The turning body of a 25 kg palletizing arm, 400 a year, used in dust. Heights are from its foot, distances from the swing axis, in mm.

- Foot: reducer, spigot Ø210, sixteen M10 on Ø230, 2110 N m.
- Inside: gear Ø204, 36 to 54 high; bearing 80 × 100 × 10 at 58; seal Ø75; cable tube Ø60 up to 88.
- Swing motor: upright, 140 out, 105° from forward, face 100 high; pilot Ø110, four M8 on Ø145; pinion Ø84 below.
- Shoulder: level axis 180 forward, 256.6 high, 2695 N m. Reducer face 26 to the right: flange Ø244, spigot Ø208, twelve M12 on Ø226. An identical motor faces it 70 further left.
- Arm stops: 23 kN, 166 from the shoulder axis, in front and behind.
- Swing stop: a dog in front, 34 wide, 3 to 20 high and out to 166, meets the base's buffer at 163° each way.
- Zeroing: Ø6 pins, one 136 behind through the foot, one 156 above the shoulder axis.
- Linkage post: face 150 right, 65 high; four M8 at 58 × 38, two Ø10 dowels.
- Cable brackets: two M8 each, 106 right and 80 behind.

One stiff body has to join two crossed drives, and its mass sits low, near the swing axis. Grey iron suits that. At 400 a year it is sand-cast, parted through the swing axis, with cores for the gear room and the shoulder's inside. The motor's boss stands well off the parting and would trap sand against the round housing, so the hollows on both sides of it need outside cores too.

The foot is a round housing over the gear, with a boss at its side for motor and pinion. The shoulder is a drum, Ø260 and 100 mm wide, bored from both ends: the reducer sinks 30 mm into one, and the motor closes the other. A gusset 94 mm wide joins drum and housing. Pockets on both sides leave an 18 mm web between thick edges, where bending is carried.

Round the sunk reducer the drum is only about 6 mm thick. The front stop's 23 kN would fall on that skirt, so a buttress behind the lug leads it to the thick wall. Flats, seats and O-ring grooves are milled. A thread on the drum takes an M12 lifting eye.

The part in CadQuery (millimetres):

```python
"""Turret, in the robot's frame: Z runs up the swing axis (J1) from the floor, so the foot lies at Z 246.

X is forward and Y left. J2 is the shoulder axis.
"""

import math
import cadquery as cq

SHOULDER_X, SHOULDER_Z = 180, 502.6
HERE, FLIP = cq.Location(), cq.Location((0, 0, 0), (1, 0, 0), 180)
UPRIGHT = cq.Location((0, 0, 0), (1, 0, 0), 90)
SHOULDER = cq.Location((SHOULDER_X, 0, SHOULDER_Z)) * UPRIGHT
DRAFT = 1.5
SLOPE = math.tan(math.radians(DRAFT))
LEAD_IN = 0.5
SLIDE = 0.014  # comes off a sliding inner ring's journal (g6), and goes onto a sliding outer ring's seat (H7)
RING_CORD, RING_GROOVE = 2, (2.8, 1.6)  # O-rings: cord; groove width and depth
DRILL_POINT = 0.3  # of the diameter, 118 degrees
PITCH = {3: 0.5, 4: 0.7, 5: 0.8, 6: 1, 8: 1.25, 10: 1.5, 12: 1.75}
TAP_DRILL = {3: 2.5, 4: 3.3, 5: 4.2, 6: 5, 8: 6.8, 10: 8.5, 12: 10.2}


class Holes:
    """Like holes. Each place lies on the face, with its Z pointing out of the metal."""

    def __init__(
        self,
        places,
        d,
        depth,
        kind,  # tapped, reamed or flat
        counterbore=(),  # diameter, depth
        fine=0,  # the pitch, if it isn't coarse
        passage=0,  # how deep the drill goes, if it runs on into a room
    ):
        self.places, self.d, self.depth, self.kind = places, d, depth, kind
        self.counterbore, self.fine, self.passage = counterbore, fine, passage

    @property
    def pitch(self):
        return self.fine or PITCH.get(self.d, 1)

    @property
    def drill_d(self):
        if self.kind == "tapped":
            return self.d - self.fine if self.fine else TAP_DRILL[self.d]
        return self.d - 0.2 if self.kind == "reamed" else self.d

    @property
    def drill_depth(self):
        return self.passage or self.depth + {"tapped": math.ceil(2 * self.pitch), "reamed": 2}.get(self.kind, 0)

    def section(self):
        r, core = self.d / 2, self.drill_d / 2
        mouth = [(r, 1)]
        if self.counterbore:
            wide, deep = self.counterbore
            mouth = [(wide / 2, 1), (wide / 2, -deep), (r, -deep)]
        floor = [(0, -self.depth)]
        if self.kind in ("tapped", "reamed"):
            floor = [(core, -self.depth), (core, -self.drill_depth), (0, -self.drill_depth - DRILL_POINT * self.drill_d)]
        return [(0, 1), *mouth, (r, -self.depth), *floor]


class Seat:
    """Bored steps (diameter, depth from the face), the widest first, each with a lead-in."""

    def __init__(self, places, steps):
        self.places, self.steps = places, steps

    def section(self):
        corners, top = [(0, 1), (self.steps[0][0] / 2 + LEAD_IN, 1)], 0
        for d, depth in self.steps:
            corners += [(d / 2 + LEAD_IN, -top), (d / 2, -top - LEAD_IN), (d / 2, -depth)]
            top = depth
        return [*corners, (0, -top)]


class Groove:
    """For an O-ring of this bore, round each place. The ring is stuck in with grease."""

    def __init__(self, places, bore):
        self.places, self.bore = places, bore

    def section(self):
        inner, outer = [(self.bore + RING_CORD + way * RING_GROOVE[0]) / 2 for way in (-1, 1)]
        return [(inner, 1), (outer, 1), (outer, -RING_GROOVE[1]), (inner, -RING_GROOVE[1])]


ZERO_PIN, NOTCH = 6, (4, 6)  # the zeroing gauge's pin and blade; a notch's way in from the rim, and its depth


def cut_notch(part, place):
    """A slot in a rim, open toward the place's X, as wide as the blade of the zeroing gauge."""
    inward, depth = NOTCH
    radius = ZERO_PIN / 2
    corners = [(inward, -radius), (inward, radius), (radius - inward, radius), (radius - inward, -radius)]
    part = cut_above(part, place * cq.Location((0, 0, -depth)), corners, depth + 1)
    return machine(part, Holes([place * cq.Location((radius - inward, 0, 0))], ZERO_PIN, depth, "flat"))


def grease_ports(places, wall):
    """M10x1, for a DIN 906 plug or a grease nipple."""
    return Holes(places, 10, 11, "tapped", fine=1, passage=wall + 1)


def polar(radius, angle):
    return radius * math.cos(math.radians(angle)), radius * math.sin(math.radians(angle))


def circle_of(count, diameter, start=0):
    return [polar(diameter / 2, start + 360 * k / count) for k in range(count)]


def corners_of(width, height, centre=(0, 0)):
    return [(centre[0] + u * width / 2, centre[1] + v * height / 2) for u, v in ((1, 1), (-1, 1), (-1, -1), (1, -1))]


def on_top(z, points=((0, 0),), frame=HERE):
    return [frame * cq.Location((x, y, z)) for x, y in points]


def underneath(z, points=((0, 0),), frame=HERE):
    return [place * FLIP for place in on_top(z, points, frame)]


def outline(corners, plane="XY", z=0):
    """A closed wire through corners (x, y) or (x, y, radius)."""
    points, path = [cq.Vector(*c[:2]) for c in corners], cq.Workplane(plane, origin=(0, 0, z))
    for k, corner in enumerate(corners):
        here, radius = points[k], corner[2] if len(corner) > 2 else 0
        back, on = (points[k - 1] - here).normalized(), (points[(k + 1) % len(points)] - here).normalized()
        half = back.getAngle(on) / 2
        reach = radius / math.tan(half) if radius else 0
        start, end = here + back * reach, here + on * reach
        path = path.lineTo(start.x, start.y) if k else path.moveTo(start.x, start.y)
        if radius:
            crown = here + (back + on).normalized() * (radius / math.sin(half) - radius)
            path = path.threePointArc((crown.x, crown.y), (end.x, end.y))
    return path.close()


def turned(corners):
    """A solid of revolution about Z through corners (r, z) or (r, z, radius)."""
    return outline(corners, "XZ").revolve(360, (0, 0, 0), (0, 1, 0))


def barrel(radius, z0, z1, parting, round0=0):
    """A round boss along Z that has its draft from the parting, where its radius holds."""
    side = [(radius - SLOPE * abs(z - parting), z, r) for z, r in ((z0, round0), (z1, 0))]
    return turned([(0, z0), side[0], *[(radius, parting)] * (z0 < parting < z1), side[1], (0, z1)])


def inset(corners, amount):
    """An outline moved inward, with its radii following."""
    way, points, out = math.copysign(1, area(corners)), [cq.Vector(*c[:2]) for c in corners], []
    for k, here in enumerate(points):
        into, on = (here - points[k - 1]).normalized(), (points[(k + 1) % len(points)] - here).normalized()
        moved = here + cq.Vector(0, 0, way).cross(into + on) * (amount / (1 + into.dot(on)))
        out.append((moved.x, moved.y, *(max(r - amount * way * math.copysign(1, into.cross(on).z), 1) for r in corners[k][2:])))
    return out


def tapered(corners, z0, z1, edge=0, draft=DRAFT):
    """An outline drawn from z0 to z1, narrowing by the draft, with its far edge rounded."""
    narrow = inset(corners, abs(z1 - z0) * math.tan(math.radians(draft)))
    part = cq.Workplane(obj=cq.Solid.makeLoft([outline(corners, z=z0).val(), outline(narrow, z=z1).val()], True))
    if edge:
        part = part.faces(">Z" if z1 > z0 else "<Z").edges().fillet(edge)
    return part


def drafted(corners, z0, z1, parting, edge=0):
    """An outline with its draft to both sides of the parting."""
    return tapered(corners, parting, z0, edge).union(tapered(corners, parting, z1, edge))


def area(corners):
    return sum(a[0] * b[1] - a[1] * b[0] for a, b in zip(corners, corners[1:] + corners[:1])) / 2


def blend(part, web, radius):
    """Adds a web and fillets the edges where it meets the part."""
    old = cq.Compound.makeCompound(part.val().Edges() + web.Edges())

    def is_new(edge):
        return cq.Vertex.makeVertex(*edge.positionAt(0.5).toTuple()).distance(old) > 0.001

    return part.union(web).edges().filter(is_new).fillet(radius)


def machine(part, *features):
    """Cuts seats and holes into a piece."""
    for feature in features:
        cutter = turned(feature.section()).val()
        part = part.cut(cq.Compound.makeCompound([cutter.moved(place) for place in feature.places]))
    return part


def cut_above(part, place, corners, height=12):
    """Mills a flat: takes away what stands above a place, within an outline."""
    return part.cut(outline(corners).extrude(height).val().moved(place))


class Motor:
    def __init__(self, pilot, bolt_circle):
        self.pilot, self.bolt_circle = pilot, bolt_circle


class Reducer:
    """A solid cycloidal reducer. Z runs from the face of its flange to the output."""

    def __init__(self, flange, bolt_circle, bolts, screw, body):
        self.flange, self.bolt_circle, self.bolts = flange, bolt_circle, bolts
        self.screw, self.body = screw, body


BIG_MOTOR = Motor(pilot=110, bolt_circle=145)
J2_REDUCER = Reducer(flange=244, bolt_circle=226, bolts=12, screw=12, body=208)
REDUCER_SPIGOT = 8
MOTOR_TO_REDUCER = 70
MOTOR_RING = 115
J1_ZERO_AT = [(-136, 0)]
TUBE_D = 60
TUBE_BORE = 50
TUBE_TOP = 334
J1_SPIGOT = (210, 6.6)
J1_CASE_SCREWS = circle_of(16, 230, 11.25)
TURRET_Z, DECK_Z, DECK_CROWN, MOTOR_SEAT_Z = 246, 341, 350, 346
TURRET_SIDE = [(145, TURRET_Z), (145, 269, 4), (124, 272, 4), (123, 303, 3), (117, 305, 2), (116, DECK_Z, 5), (42, 346, 4), (39, DECK_CROWN, 2)]
GEAR_ROOM_R, GEAR_ROOM_TOP = 104, 304
HEAD_R, HEAD_NEAR, J2_SEAT = 130, 56, 26
HEAD_FAR = J2_SEAT - MOTOR_TO_REDUCER
HEAD_ROOM = (92, -20)  # radius, floor
GUSSET = [(-135, -20, 10), (-135, -238, 6), (-66, -238, 6), (111, -67, 40), (60, 0, 10)]  # from J2
GUSSET_POCKET = [(-116, -72, 6), (-116, -156, 8), (3, -156, 10), (3, -135, 10), (-76, -126, 110)]
GUSSET_SIDES, GUSSET_WEB, TURRET_BLEND = (-41, 53), 9, 2
POST_PAD = (42, 280, 342, 150)  # half width, bottom, top, face
POST_MIDDLE = 311
LUG_TOP, LUG_SIDES = 5, (24, 52)
STOP_LUG = [(112, LUG_TOP + 2, 3), (188, LUG_TOP + 2, 3), (188, -17, 5), (124, -46, 10), (105, -52, 3)]
BUTTRESS_ROOT, BUTTRESS_TIP, BUTTRESS_TOP = 125, 185, LUG_TOP + 2.5  # its back slopes from the parting at the root to the lug's side at the tip
BUTTRESS = [(112, 26, 3), (124, 26, 3), (HEAD_R, BUTTRESS_TOP, 14), (BUTTRESS_TIP, BUTTRESS_TOP, 3), (BUTTRESS_TIP, -14, 5), (112, -38, 3)]
J2_BUFFER_R, REAR_LUG_ANGLE = 166, 138
BUFFER_SCREWS = [(-10, 0), (10, 0)]
ZERO_POST, ZERO_POST_SIDES = [(-12, 120, 3), (12, 120, 3), (9, 166, 3), (-9, 166, 3)], (-3, 9)
DOG, DOG_HALF = [(135, 249, 2), (166, 249, 3), (166, 266, 3), (135, 266, 2)], 17
GEAR_MODULE = 2
GEAR_TEETH = 100
PINION_TEETH = 40
J1_MOTOR_ANGLE = 105
J1_MOTOR_AT = polar(GEAR_MODULE * (GEAR_TEETH + PINION_TEETH) / 2, J1_MOTOR_ANGLE)
J1_MOTOR = cq.Location((*J1_MOTOR_AT, MOTOR_SEAT_Z), (0, 0, 1), J1_MOTOR_ANGLE - 90)  # Z up
MOTOR_BOSS = [(56, -80, 6), (57, -46, 20), (83, -22, 8)]  # under the motor's face
PINION_ROOM = (48, 275)  # radius, floor
SLEEVE_BEARING, TUBE_SEAL = (80, 100, 10), (TUBE_D, 75, 8)  # 6816 and its lip seal
SLEEVE_FLOAT = 1  # room above the bearing's outer ring
J1_PORTS_AT = [(-60, -65)]
J2_ZERO_AT = [(0, 156)]  # one pin passes through the turret's post into the lower arm's fin
HARNESS_PAD = (-80, 40, 36, DECK_CROWN + 1)  # middle, length, half width, top
HARNESS_BRACKET = cq.Location((HARNESS_PAD[0], 0, HARNESS_PAD[3]), (0, 0, 1), -90)  # Y toward the J1 axis
BRACKET_SCREWS = [(-23, 0), (23, 0)]
TURRET_BRACKET = cq.Location((0, -106, POST_PAD[2]))
POST_FACE = cq.Location((0, -POST_PAD[3], POST_MIDDLE)) * UPRIGHT
POST_SPAN, DOWEL_D = 58, 10  # the dowels stand between the screws, and share the rear rod's moment with them
POST_SCREWS, POST_DOWELS = corners_of(POST_SPAN, 38), [(-POST_SPAN / 2, 0), (POST_SPAN / 2, 0)]
POST_NOTCH = POST_FACE * cq.Location((POST_PAD[0], 0, 0))  # to lever the post off its dowels
FRONT_BUFFER = SHOULDER * cq.Location((J2_BUFFER_R, LUG_TOP, sum(LUG_SIDES) / 2), (1, 0, 0), -90)
REAR_LUG = cq.Location((0, 0, 0), (0, 0, 1), REAR_LUG_ANGLE) * FLIP
REAR_BUFFER = SHOULDER * REAR_LUG * cq.Location((J2_BUFFER_R, LUG_TOP, -sum(LUG_SIDES) / 2), (1, 0, 0), -90)
BIG_MOTOR_SCREWS = circle_of(4, BIG_MOTOR.bolt_circle, 45)
TURRET_SEAT = Seat(underneath(TURRET_Z), [(J1_SPIGOT[0], 26)])  # the centre gear goes in through it
SLEEVE_SEAT = Seat(underneath(GEAR_ROOM_TOP), [(SLEEVE_BEARING[1] + SLIDE, SLEEVE_BEARING[2] + SLEEVE_FLOAT), (92, 13), (TUBE_SEAL[1], 22), (TUBE_D + 4, TUBE_TOP + 2 - GEAR_ROOM_TOP), (TUBE_BORE + 4, DECK_CROWN - GEAR_ROOM_TOP)])
J1_CASE_TAPS = Holes(underneath(TURRET_Z, J1_CASE_SCREWS), 10, 21, "tapped")
J1_MOTOR_SEAT = Seat(on_top(0, frame=J1_MOTOR), [(BIG_MOTOR.pilot, 7)])
J1_MOTOR_TAPS = Holes(on_top(0, BIG_MOTOR_SCREWS, J1_MOTOR), 8, 15, "tapped")
J1_GREASE_PORTS = grease_ports(on_top(DECK_Z, J1_PORTS_AT), DECK_Z - GEAR_ROOM_TOP)
TURRET_BRACKET_TAPS = Holes(on_top(0, BRACKET_SCREWS, TURRET_BRACKET), 8, 15, "tapped")
HEAD_SEAT = Seat(on_top(HEAD_NEAR, frame=SHOULDER), [(J2_REDUCER.flange + 2, HEAD_NEAR - J2_SEAT), (J2_REDUCER.body, HEAD_NEAR - J2_SEAT + REDUCER_SPIGOT + 1)])
J2_CASE_TAPS = Holes(on_top(J2_SEAT, circle_of(J2_REDUCER.bolts, J2_REDUCER.bolt_circle, 15), SHOULDER), J2_REDUCER.screw, 26, "tapped")
J2_MOTOR_SEAT = Seat(underneath(HEAD_FAR, frame=SHOULDER), [(BIG_MOTOR.pilot, HEAD_ROOM[1] - HEAD_FAR)])
J2_MOTOR_TAPS = Holes(underneath(HEAD_FAR, BIG_MOTOR_SCREWS, SHOULDER), 8, 15, "tapped")
J2_GREASE_PORT = grease_ports(underneath(HEAD_FAR, [(0, 80)], SHOULDER), HEAD_ROOM[1] - HEAD_FAR)
POST_TAPS = Holes(on_top(0, POST_SCREWS, POST_FACE), 8, 16, "tapped")
POST_DOWEL_HOLES = Holes(on_top(0, POST_DOWELS, POST_FACE), DOWEL_D, 10, "reamed")
FRONT_BUFFER_TAPS = Holes(on_top(0, BUFFER_SCREWS, FRONT_BUFFER), 5, 12, "tapped")
REAR_BUFFER_TAPS = Holes(on_top(0, BUFFER_SCREWS, REAR_BUFFER), 5, 12, "tapped")
J1_MOTOR_GROOVE, J2_MOTOR_GROOVE = Groove(J1_MOTOR_SEAT.places, MOTOR_RING), Groove(J2_MOTOR_SEAT.places, MOTOR_RING)
HARNESS_BRACKET_TAPS = Holes(on_top(0, BRACKET_SCREWS, HARNESS_BRACKET), 8, 15, "tapped")
J1_ZERO_HOLE = Holes(underneath(TURRET_Z, J1_ZERO_AT), ZERO_PIN, 26, "reamed")
J2_ZERO_HOLE = Holes(on_top(ZERO_POST_SIDES[1], J2_ZERO_AT, SHOULDER), ZERO_PIN, 13, "reamed")
TURRET_LIFTING_TAP = Holes(on_top(SHOULDER_Z + HEAD_R, [(SHOULDER_X, 24)]), 12, 26, "tapped", counterbore=(32, 3))  # for a DIN 580 eye bolt


def rounded_box(width, height, radius, centre=(0, 0)):
    return [(x, y, radius) for x, y in corners_of(width, height, centre)]


def turret_skin():
    half, bottom, top, face = POST_PAD
    gusset = drafted(GUSSET, *GUSSET_SIDES, 0, 4)
    for side in GUSSET_SIDES:
        gusset = gusset.cut(tapered(GUSSET_POCKET, side + math.copysign(1, side), math.copysign(GUSSET_WEB, side), draft=2))

    back = cq.Plane((BUTTRESS_ROOT, 0, 0), (0, 1, 0), (-LUG_SIDES[0], 0, BUTTRESS_TIP - BUTTRESS_ROOT))
    buttress = tapered(BUTTRESS, LUG_SIDES[1] - 8, 0).intersect(cq.Workplane(back).rect(400, 400).extrude(400))

    head = barrel(HEAD_R, HEAD_FAR, HEAD_NEAR, 0)
    head = blend(head, drafted(STOP_LUG, *LUG_SIDES, sum(LUG_SIDES) / 2, 1.5).val(), 3)
    head = (
        head.union(buttress)
        .union(drafted(STOP_LUG, -LUG_SIDES[1], 4, 0, 1.5).val().moved(REAR_LUG))
        .union(drafted(ZERO_POST, *ZERO_POST_SIDES, 0, 1.5))
    )

    skin = turned([(0, TURRET_Z), *TURRET_SIDE, (0, DECK_CROWN)])
    dog = drafted(DOG, -DOG_HALF, DOG_HALF, 0, 1.5)
    for web in (gusset.val().moved(SHOULDER), dog.val().moved(UPRIGHT)):
        skin = blend(skin, web, TURRET_BLEND)

    grow = SLOPE * face
    pad = rounded_box(2 * (half + grow), top - bottom + 2 * grow + 2, 8, (0, POST_MIDDLE + 1))
    middle, length, half_width, pad_top = HARNESS_PAD
    harness_pad = drafted(rounded_box(length, 20, 3, (middle, pad_top - 7)), -half_width, half_width, 0)
    motor_boss = turned([(0, MOTOR_BOSS[0][1]), *MOTOR_BOSS, (MOTOR_BOSS[-1][0], 0), (0, 0)])
    return (
        skin.union(head.val().moved(SHOULDER))
        .union(tapered(pad, 0, face).val().moved(UPRIGHT))
        .union(harness_pad.val().moved(UPRIGHT))
        .union(motor_boss.val().moved(J1_MOTOR))
    )


def turret_gear_room(past=1):
    room = turned([(0, TURRET_Z - past), (GEAR_ROOM_R - 2, TURRET_Z - past), (GEAR_ROOM_R - 2, 262), (GEAR_ROOM_R + 2, 274), (GEAR_ROOM_R + 2, GEAR_ROOM_TOP, 3), (0, GEAR_ROOM_TOP)])
    pinion_room = barrel(*PINION_ROOM, MOTOR_SEAT_Z + past, MOTOR_SEAT_Z + past, 4)
    return room.union(pinion_room.translate((*J1_MOTOR_AT, 0)))


def head_room(radius, floor, face):
    return barrel(radius, floor, face, face, 6)


LUG_FLAT = corners_of(50, 100, (2, 0))
BRACKET_FLAT = corners_of(200, 64, (0, -14))
PORT_FLATS = Holes(on_top(DECK_Z + 4, J1_PORTS_AT), 20, 4, "flat")

turret = turret_skin().cut(turret_gear_room()).cut(head_room(*HEAD_ROOM, HEAD_NEAR + 1).val().moved(SHOULDER))
turret = cut_above(turret, TURRET_BRACKET, BRACKET_FLAT)
turret = cut_above(turret, HARNESS_BRACKET, corners_of(2 * HARNESS_PAD[2] + 4, HARNESS_PAD[1] + 4))
for place in (FRONT_BUFFER, REAR_BUFFER):
    turret = cut_above(turret, place, LUG_FLAT, 5)
turret = machine(turret, TURRET_SEAT, SLEEVE_SEAT, J1_MOTOR_SEAT, HEAD_SEAT, J2_MOTOR_SEAT, PORT_FLATS)
turret = machine(turret, J1_CASE_TAPS, J1_MOTOR_TAPS, J1_GREASE_PORTS, TURRET_BRACKET_TAPS, J2_CASE_TAPS, J2_MOTOR_TAPS, J2_GREASE_PORT)
turret = machine(turret, POST_TAPS, POST_DOWEL_HOLES, FRONT_BUFFER_TAPS, REAR_BUFFER_TAPS, HARNESS_BRACKET_TAPS)
turret = machine(turret, J1_MOTOR_GROOVE, J2_MOTOR_GROOVE, J1_ZERO_HOLE, J2_ZERO_HOLE, TURRET_LIFTING_TAP)
turret = cut_notch(turret, POST_NOTCH)

result = turret
```
